The front wheel of a sweeper both drives and steers. Its four leads lie in a loose loop above the tyre, and this part keeps them off it. The datum is the steering axis.
- It turns with the fork, ±90° and at most ±93°.
- It is welded to the fork's crown, and painted like the fork. The crown is a plate 151 mm wide and 100 mm long whose top is 17.5 mm above the tyre. The tyre is 292 mm in diameter and 100 mm wide.
- A fixed bearing housing of 76 mm diameter begins 3.5 mm above the crown. A 74 mm felt ring lies on the crown under it.
- The four leads, up to 9 mm thick and 10 mm apart, come down from the deck round a point 141 mm to the left and 30 mm behind, and 450 mm of them lies in the loop. They go down beside the fork, 92 mm to the right and 58 mm ahead, through a bought grommet for a 44 mm hole in 2 mm sheet.
- Frame rails stand 171 mm to either side. Ahead, two fixed water hoses pass 164 mm from the axis.
- Spray and grit; 300 a year.

Because the part turns with the fork between fixed rails, a disc is the natural outline: it keeps the same clearance at every steering angle. Its radius of 158 mm covers the whole length of the tyre and leaves 13 mm to the rails and 6 mm to the hoses.

The leads weigh little, so 1.9 mm S235 sheet is stiff enough, and the grommet for 2 mm sheet fits it. The disc is laser-cut flat and needs no bend. The strip round its edge is cut from the same sheet, 15 mm wide and 987 mm long, and rolled.

The centre hole is 86 mm. It clears the felt ring and leaves 5 mm all round the fixed housing. The 44 mm lead hole lies just outside the crown's rounded corner, so the leads drop straight down beside the fork. About 25 mm of metal remains between that hole and the strip.

The leads set the radius, and they need an edge that stands up. Their middle comes down 144 mm from the axis, and the outermost reaches 155 mm: on a disc of 145 mm, which would nearly cover the tyre, two of the four would come down outside it. At one full lock about 240 mm of the loop is slack, and could slip over a bare edge and down towards the tyre. So the strip is welded on round the edge, standing 15 mm above the disc, and the loop is laid inside it. Its inner face is 156 mm from the axis, 1 mm beyond the outermost lead. Even a lead that lies on another has its middle, 13.5 mm up, below the strip's top. That top edge is deburred before painting, since the leads may rub on it. Four 6 mm holes in the disc, just inside the strip, let out the water that it would otherwise hold round the felt ring.

The part in build123d (millimetres):

```python
"""Lead tray. Turns with the fork, and keeps the loop of the wheel drive's leads off the tyre.
The origin is on the steering axis, on top of the crown; x points to the left, -y ahead, z up."""

from build123d import *

T_THIN = 1.9
TRAY_R, TRAY_WAY, TRAY_HOLE = 158, (-92, -58), 44  # the wheel drive's leads lie on it in a loop
TRAY_RIM, DRAIN_AT, DRAIN_D = 15, 106, 6  # a strip round the edge keeps the slack loop on it; four holes inside the strip let water out
HOUSING_D = 76


def holes(points, d):
    """Round holes in the open sketch."""
    add([Pos(*p) * Face(Wire.make_circle(d / 2)) for p in points], mode=Mode.SUBTRACT)


with BuildPart() as tray:
    with BuildSketch():
        Circle(TRAY_R)
        holes([(0, 0)], HOUSING_D + 10)
        holes([TRAY_WAY], TRAY_HOLE)
        holes([(x, y) for x in (-DRAIN_AT, DRAIN_AT) for y in (-DRAIN_AT, DRAIN_AT)], DRAIN_D)
    extrude(amount=T_THIN)
    with BuildSketch(Plane.XY.offset(T_THIN)):  # the strip, welded on flush with the disc's edge
        Circle(TRAY_R)
        Circle(TRAY_R - T_THIN, mode=Mode.SUBTRACT)
    extrude(amount=TRAY_RIM)

result = tray.part
```
